- Upper cheek of a folding propeller's hub: the two blade roots turn between it and the hub below.
- Datum: rotor axis, at the top of the hub's boss.
- Boss: 29 mm along the hub and 28 mm across, with four M3 screws on a 20 mm square.
- Blade pivots: 30 mm each side of the axis. An 8 mm ground shoulder rises 2.5 mm above datum, then an M6 thread with washer and nut.
- The nut must press on the plate, not on the shoulder, because it sets the blades' friction through 16 mm washers underneath.
- Each blade pulls outward with 2.6 kN at full speed; this cheek takes half.
- Outdoors, with pesticide spray.
- 1,500 a year.

The nut only works if the plate stands higher than the shoulder, so 2.5 mm is too thin. I choose 3 mm, which leaves 0.5 mm for the nut to pull down.

Each pivot brings 1.3 kN. On 8 mm by 2.5 mm of contact that is 65 MPa. Across the middle, where a 12 mm hole leaves 16 by 3 mm, the pull is 27 MPa. Both are easy for 6061-T6.

The outline is a plain slot shape, 88 by 28 mm. It covers the friction washers fully and matches the boss's width. A laser cuts it from sheet. The two pivot holes are then drilled and reamed to 8 mm in a jig, since play there would let the blades tilt. The screws get 3.4 mm holes. Anodising protects it from the spray.

CAD program (CadQuery, mm):

```python
"""Hub plate."""

import cadquery as cq


def corners(x, y):
    return [(x, y), (-x, y), (-x, -y), (x, -y)]


CLEAR = {3: 3.4, 4: 4.5, 5: 5.5, 6: 6.6}  # clearance holes
BLADE_PIVOT = 30
HUB_W = 28
HUB_WAY = 12
HUB_HOLES, BLADE_HOLES = corners(10, 10), [(BLADE_PIVOT, 0), (-BLADE_PIVOT, 0)]
SHOULDER_D = 8
HUB_PLATE_T = 3

result = (
    cq.Workplane("XY")
    .slot2D(2 * BLADE_PIVOT + HUB_W, HUB_W)
    .pushPoints(BLADE_HOLES)
    .circle(SHOULDER_D / 2)
    .pushPoints(HUB_HOLES)
    .circle(CLEAR[3] / 2)
    .pushPoints([(0, 0)])
    .circle(HUB_WAY / 2)
    .extrude(HUB_PLATE_T)
)
```
